Foam blanks are pushed down onto a turntable and carved while it turns. This part centres each blank and turns it; jaws steady its foot.

Heights are from the platter's top.

- Platter: 25 mm thick. Two T-slots, 17 mm deep and 22 mm wide at the top, cross at its middle, so its 20 mm reamed bore is left only in the lowest 8 mm. The part also centres the platter on its drive before the platter's screws are tightened.
- Drive below: a 20 mm recess, 6 mm deep, then an M12 thread, 20 mm deep.
- Blanks: at least 300 mm high, at most 1,200 mm high and 500 mm across. The part must stay inside the finished mould.
- Cutting force: 20 N sideways, anywhere on the blank.
- It is changed by hand with a common spanner. Foam dust and damp hands.
- 120 a year.

One bar does both centring jobs. Turned to 19.96 mm, it fills the 6 mm recess and the 8 mm of platter bore under the T-slots with 0.04 mm of play, and an M12 stud under it draws it down onto the recess floor. A 4 mm neck above the thread lets the shoulder seat fully.

It stands 240 mm above the platter, so even a 300 mm blank covers it. The top tapers over 20 mm to a 4 mm tip and finds its way into the foam.

A round bar would let the blank slip, so two flats, 13 mm apart, run from the platter's top to the tip. They also take a 13 mm spanner. If the jaws gave no help, 20 N at 1,200 mm would bend this section with 24 N m, about 50 MPa, which 303 stainless bears easily. It must be screwed tight, so that the shoulder and not the thinner neck carries this. Stainless needs no coating that would wear off or spoil the fit.

The model, in build123d:

```python
"""Mandrel. z = 0 is its shoulder, on the recess floor, 31 mm below the platter's top.
PLATTER_TOP and MANDREL_TOP count from the shop floor."""

from build123d import *

LEAD_IN = 0.5
PLATTER_T = 25
PLATTER_TOP = 140
PLATTER_BORE = 20
MANDREL_TOP, MANDREL_PILOT, MANDREL_FLATS = 380, 6, 13  # its flats turn the blank


def turned(corners, on=Plane.XY):
    """The solid of revolution of (r, z) corners about the normal of `on`."""
    with BuildPart() as part:
        with BuildSketch(Plane.XZ):
            Polygon(*corners, align=None)
        revolve(axis=Axis.Z)
    return on.location * part.solid()


def block(x0, x1, y0, y1, z0, z1):
    return Solid.make_box(x1 - x0, y1 - y0, z1 - z0, Plane((x0, y0, z0)))


PLATTER_UNDER = PLATTER_TOP - PLATTER_T
MANDREL_L = MANDREL_TOP - PLATTER_UNDER + MANDREL_PILOT


def mandrel_profile():
    r = PLATTER_BORE / 2 - 0.02
    return [(0, MANDREL_L), (2, MANDREL_L), (r, MANDREL_L - 20), (r, LEAD_IN), (r - LEAD_IN, 0), (4.7, 0), (4.7, -4), (6, -4), (6, -16), (4.7, -17.3), (0, -17.3)]


with BuildPart() as mandrel:
    add(turned(mandrel_profile()))
    add([Rot(0, 0, turn) * block(MANDREL_FLATS / 2, PLATTER_BORE, -PLATTER_BORE, PLATTER_BORE, PLATTER_T + MANDREL_PILOT, MANDREL_L) for turn in (0, 180)], mode=Mode.SUBTRACT)

result = mandrel.part
```
